- When a wearer pushes his elbow out, this part presses a switch that frees his arm rest. He should feel the point.
- Datum: the swing pin's axis. Angles run from the swing arm's tail toward the rear.
- Seat: the tail's flat rear face, 4 mm behind the axis. It runs from a barrel face at 9 to the tail's end at 19, with a 3.4 mm hole at 12.5.
- A fixed switch points at the pin. Its 6 mm ball has its tip at radius 20.1 when free, closes when pressed 1 mm and bottoms at 2, with 26 to 44 N. At a swing of so many degrees it faces that same angle.
- Close between 20° and 25°, and stay closed to 40°.
- An empty rest, which turns with about 0.2 N m when the wearer leans, must not drift through.
- A fixed wall stands at radius 23.
- Some 500 passes a day, damp, greased. 1,200 a year.

The switch sets the height of the cam. A dwell at radius 21.6 presses the ball 1.5 mm, half a millimetre past closing and half short of bottoming. Between its rounded corners it runs from about 27° to 44°, so the switch stays closed to the end of the swing.

The ramp before it meets the ball's path at 40° at the crest and closes the switch at about 22°. Where the ball leaves the ramp it pushes with about 32 N, so the wearer feels 32 N × 23.8 mm × tan 35° = 0.53 N m and some friction, more than twice what an empty rest can muster.

That stops a rest that leans on the ramp, but not one that comes at a run. Up to closing, the ball's spring takes up only 30.5 N × 1 mm = 0.03 J, while 0.2 N m gives a rest that starts from straight ahead 0.2 N m × 0.38 rad = 0.08 J by 22°. With the cam alone, an empty rest would swing through and be freed. Another ramp would not mend that, for the switch's spring sets the work. So the swing arm's designer is asked for a drag of 0.2 to 0.4 N m in the swing pin's bearing: (0.077 J - 0.031 J) / 0.38 rad = 0.12 N m would just stop the rest at closing, and from 0.2 N m on it does not gather speed at all.

A wave washer between the upper bush and the clevis, pressed with about 150 N, gives 150 N × 7 mm × 2 faces × 0.15 = 0.3 N m, if it is kept free of grease. Steel shims between it and the bush's flange spare the plastic and set the drag: 100 mm from the pin, the bare arm must take 2 to 4 N to turn. Washer and shims need 1.5 mm, of which 0.2 mm is free, so the barrel's top is to be cut 1.3 mm lower round the pin; the tail keeps its height, for the swing's stop screws stand on it. The arm still lacks both the washer and the lower barrel; until it has them an empty rest can be freed, so the cam must not go into use before. The cam needs no change for this, and its ramp still more than doubles what the wearer feels.

One M3 thread holds the cam. Its flat side stands 0.1 mm off the barrel, which keeps it from turning on the screw. It is 8 mm tall for the 6 mm ball.

A hard ball on a narrow track calls for a hard surface, so the cam is milled from 16MnCr5 and case hardened on ramp and dwell only; the thread stays tough. Nickel plating keeps off rust.

The model, in FreeCAD:

```python
"""Swing cam. It lies on the tail's rear face, against the barrel, and is screwed on from the front."""

import math
import FreeCAD as App
import Part
from FreeCAD import Vector

CAM_R, CAM_ARC, CAM_RAMP, CAM_H, CAM_PLAY, CAM_CORNER = 21.6, (26, 45), 40, 8, 0.1, 1
CAM_SCREW_R, CAM_THREAD = 12.5, 3
ARM_T = 18
ARM_TAIL_T = 8


def tan(degrees):
    return math.tan(math.radians(degrees))


def cam_outline():
    """About the swing pin, x toward the tail's end and y to the rear: a ramp, and a dwell on which the ball stays pressed in."""
    shoulder, foot = ARM_T / 2 + CAM_PLAY, ARM_TAIL_T / 2
    dwell = Part.makeCircle(CAM_R, Vector(0, 0, 0), Vector(0, 0, 1), *CAM_ARC)
    crest, end = [v.Point for v in dwell.Vertexes]
    sides = Part.makePolygon([
        end,
        Vector(shoulder, end.y, 0),
        Vector(shoulder, foot, 0),
        Vector(crest.x - (crest.y - foot) * tan(CAM_RAMP - CAM_ARC[0]), foot, 0),
        crest,
    ])
    return Part.Face(Part.Wire([dwell] + sides.Edges))


cam = cam_outline().translated(Vector(0, 0, -CAM_H / 2)).extrude(Vector(0, 0, CAM_H))
# Only the upright edges have their centre at mid-height
corners = [e for e in cam.Edges
           if abs(e.CenterOfMass.z) < 0.01 and e.CenterOfMass.y > ARM_TAIL_T / 2 + 0.01]
cam = cam.makeFillet(CAM_CORNER, corners)
cam = cam.cut(Part.makeCylinder(CAM_THREAD / 2, 2 * CAM_R, Vector(CAM_SCREW_R, 0, 0), Vector(0, 1, 0)))

result = cam
Part.show(result)
```
